- Function: close the window over the radio and satellite antenna in a delivery robot's lid, without blocking the signal.
- Datum: centre of the window, which is 200 mm across the robot and 115 mm along it, with 12 mm corners.
- The lid's skin is 2.6 mm thick and domed, falling toward the rear; the cap should continue its surface.
- Antenna: 60 x 60 x 12 mm, centred 2.5 mm behind the datum. The skin's outer surface is at least 11 mm above its top.
- It is fitted from inside, before the lid is closed, and nothing may show outside.
- Rain and full sun; no load but a hand.
- Forty a year.

Metal or carbon-filled plastic would shield the antenna, so I use plain PA12. Left bare, it would yellow and turn brittle in full sun, so its outside gets a UV-resistant white polyurethane paint without metal or carbon pigment; the flange's glue face stays bare. The surface curves fore and aft and is straight across, and for 40 a year sintering makes this curve and the stepped edge without a forming tool.

The cap is a plug with a flange. The plug fills the window with a 0.4 mm seam all round, and its top continues the lid's surface. The flange reaches 6 mm past the window under the skin, 2 mm thick, with 0.1 mm left for glue. It gives the bond its area, keeps the water that enters the seam out of the lid and stops the cap from being pulled out from the street.

In the middle the cap is 4.7 mm thick. Over the antenna's rear edge, where the dome is lowest, about 7 mm of air remains.

The part in CadQuery (millimetres):

```python
"""Antenna cap, drawn in its place on the robot: the window's centre lies at x = 0, y = 322.5. Y points to the rear, and z is the height above the ground."""

import math
import cadquery as cq

SIDE_DRAFT = 1.5                           # lean of the lid's rim, in degrees
SEAM = 0.4                                 # gap between neighbouring covers
GLUE = 0.1
LAP = 8
LID_HALF, LID_FRONT, LID_REAR, LID_R = 248, -375, 402, (98, 72)
LID_Z, LID_RIM, LID_ROUND, LID_SLOPE, LID_DOME, LID_RUN = 735, 16, 10, 18, 30, 222
LID_WALL = 2.6
LID_PANEL_Z = 745
CAP_W, CAP_Y = 200, (265, 380)


def tan(angle):
    return math.tan(math.radians(angle))


def sin(angle):
    return math.sin(math.radians(angle))


def cos(angle):
    return math.cos(math.radians(angle))


def lid_plan(z, more=0, inset=0):
    """The lid's outline at height z, more inside its rim, and a wall of inset further in."""
    along = more + 0.35 * more ** 2 / LID_RUN + inset
    x = LID_HALF - more - inset
    front, rear = LID_FRONT + along, LID_REAR - along
    r0, r1 = (16 + (r - 16) * math.exp(-more / (r - 16)) - inset for r in LID_R)
    return (
        cq.Workplane("XY", origin=(0, 0, z))
        .moveTo(x, front + r0)
        .lineTo(x, rear - r1)
        .tangentArcPoint((-r1, r1))
        .lineTo(-x + r1, rear)
        .tangentArcPoint((-r1, -r1))
        .lineTo(-x, front + r0)
        .tangentArcPoint((r0, -r0))
        .lineTo(x - r0, front)
        .tangentArcPoint((r0, r0))
        .close()
        .val()
    )


def lid_body(inset=0, below=0):
    """The lid as a solid: a rim, a round edge and a hipped dome. Rows are height, distance inside the rim, slope."""
    steep, edge_z, edge_in = 90 - SIDE_DRAFT, LID_Z + LID_RIM, LID_RIM * tan(SIDE_DRAFT)
    slopes = [steep + (LID_SLOPE - steep) * k / 4 for k in range(5)]
    edge = [(edge_z + LID_ROUND * (cos(a) - cos(steep)), edge_in + LID_ROUND * (sin(steep) - sin(a)), a) for a in slopes]
    rim = [(LID_Z - below, -below * tan(SIDE_DRAFT), steep), edge[0]]
    power = LID_RUN * tan(LID_SLOPE) / LID_DOME
    dome = [(edge[-1][0] + LID_DOME * (1 - s ** power), edge[-1][1] + LID_RUN * (1 - s), math.degrees(math.atan(tan(LID_SLOPE) * s ** (power - 1)))) for s in (1 - k / 7.5 for k in range(8))]
    lower, middle, upper = (
        cq.Solid.makeLoft([lid_plan(z - inset * cos(slope), more, inset * sin(slope)) for z, more, slope in rows])
        for rows in (rim, edge, dome)
    )
    return cq.Workplane(obj=lower).union(middle).union(upper)


def cap_window(grow=0):
    return (
        cq.Workplane("XY", origin=(0, sum(CAP_Y) / 2, LID_PANEL_Z + 4))
        .rect(CAP_W + 2 * grow, CAP_Y[1] - CAP_Y[0] + 2 * grow)
        .extrude(800 - (LID_PANEL_Z + 4))
        .edges("|Z")
        .fillet(12 + grow)
    )


cap = (
    lid_body().intersect(cap_window(-SEAM))
    .union(lid_body(LID_WALL + GLUE, 1).intersect(cap_window(LAP - 2)))
    .cut(lid_body(LID_WALL + GLUE + 2, 2))
)

result = cap
```
